- Fire lining between a busway's conductor housing and its lid, above and below the run. 180 min at 950 °C outside. 4,800 a year.
- Datum: the housing's end, on the centreline, at the inner web.
- Room: 62 mm from web to lid, 261 mm between side legs, from 2 mm to 240 mm inside. The legs meet the web in 2 mm radii, and the lid turns down at the housing's end in another.
- End blocks fill both corners for the first 36 mm, from ±106.5 mm outward. Their rims reach in to ±98 mm over the first 12 mm.
- Clamp bars cross the web 70 and 190 mm in: 20 mm wide, 37 mm high with their bolt ends.
- Earth studs stand on the lower web only, 130 mm in, at 0 and ±60 mm: 14 mm high, with 18 mm washers.
- Bolts and rivets reach in from legs and lid, 83 to 154 mm in, to ±113 mm.
- The lid may sag 1 mm under 900 N, then needs support.

The board should fill the room, because every gap lets heat reach the conductors. Ceramic fibre board withstands 950 °C and is cut easily, so each lining is milled from 65 mm stock.

It is 61 mm thick. That leaves 1 mm under the lid, which then rests on the board under a 900 N load. Each side clears its leg by 0.5 mm, and 2 mm chamfers clear the bends at the web. The board starts 4 mm in, past the lid's bend.

Hardware on the web gets blind recesses, not through cuts. Two trenches, 21 mm wide and 39 mm deep, take the clamp bars and leave 22 mm of board over them. Three 22 mm pockets, 16 mm deep, take the earth nuts and leave 45 mm. The upper board keeps them too, so one part serves both faces.

Where bolts and rivets reach in, the board is notched right through, 78 to 158 mm in, because it must drop past the bolts' nuts, which are already welded to the legs. Left empty, the notches would bare the web under the lid, 80 mm long and 20 mm wide on each side, and let the fire's heat in there. Beside the end blocks the board stops at ±97 mm, which leaves another gap, 9.5 mm wide, along each block. Notches and gaps are therefore all packed with ceramic fibre blanket, from web to lid, before the lid goes on. The notches, 20.5 mm wide up to the leg, take 25 mm blanket, tucked in under the nuts first, and the gaps take 13 mm blanket. Both are squeezed in, so they stay put, and the blanket gives way to the bolts and rivets that follow. Inside corners have a 12 mm radius for the cutter.

The model, in FreeCAD:

```python
"""Face lining. Fills the room over a web from leg to leg, with trenches for the clamps, closed pockets for the earth nuts
and open notches for bolts and rivets. Once the board is in, the notches and the gaps beside the end blocks are packed
with ceramic fibre blanket, which is not drawn.

Drawn with the web side up: z = 0 is the face at the lid, and the web lies at z = LINING_T.
"""

import FreeCAD as App
import Part
from FreeCAD import Vector

CASE_W = 270
STUB = 240  # each section runs on to its next joint and is cut off here
SHEET = 2
THROAT_Y = 97
THROAT_END = 37
LINING_T, LINING_Y, LINING_R = 61, 130, 12  # 1 clear of the lid and 0.5 of the legs
NOTCH_X, NOTCH_Y, POCKET_D, POCKET_H = (78, 158), 110, 22, 16  # room in the lining for nuts and rivet tails
CLAMP_X = (70, 190)
CLAMP_W = 20
TRENCH_W, TRENCH_D = CLAMP_W + 1, 39  # their room in the lining
EARTH_STUDS = [(130, y) for y in (-60, 0, 60)]

start, (near, far) = 2 * SHEET, NOTCH_X
half = [(STUB, LINING_Y), (far, LINING_Y), (far, NOTCH_Y), (near, NOTCH_Y), (near, LINING_Y),
        (THROAT_END, LINING_Y), (THROAT_END, THROAT_Y), (start, THROAT_Y)]
outline = half + [(x, -y) for x, y in reversed(half)]
plan = Part.Face(Part.makePolygon([Vector(x, y, 0) for x, y in outline + outline[:1]]))
board = plan.extrude(Vector(0, 0, LINING_T))

corners = [Vector(x, side * y, LINING_T / 2)
           for x, y in ((far, NOTCH_Y), (near, NOTCH_Y), (THROAT_END, THROAT_Y)) for side in (-1, 1)]
board = board.makeFillet(LINING_R, [e for e in board.Edges if any(e.CenterOfMass.isEqual(at, 1e-4) for at in corners)])

# chamfers clear the bends of the legs
board = board.makeChamfer(SHEET, [e for e in board.Edges
                                  if abs(abs(e.CenterOfMass.y) - LINING_Y) < 1e-4 and abs(e.CenterOfMass.z - LINING_T) < 1e-4])

trenches = [Part.makeBox(TRENCH_W, CASE_W, TRENCH_D, Vector(x - TRENCH_W / 2, -CASE_W / 2, LINING_T - TRENCH_D))
            for x in CLAMP_X]
pockets = [Part.makeCylinder(POCKET_D / 2, POCKET_H, Vector(x, y, LINING_T - POCKET_H)) for x, y in EARTH_STUDS]

result = board.cut(trenches + pockets).removeSplitter()
Part.show(result)
```
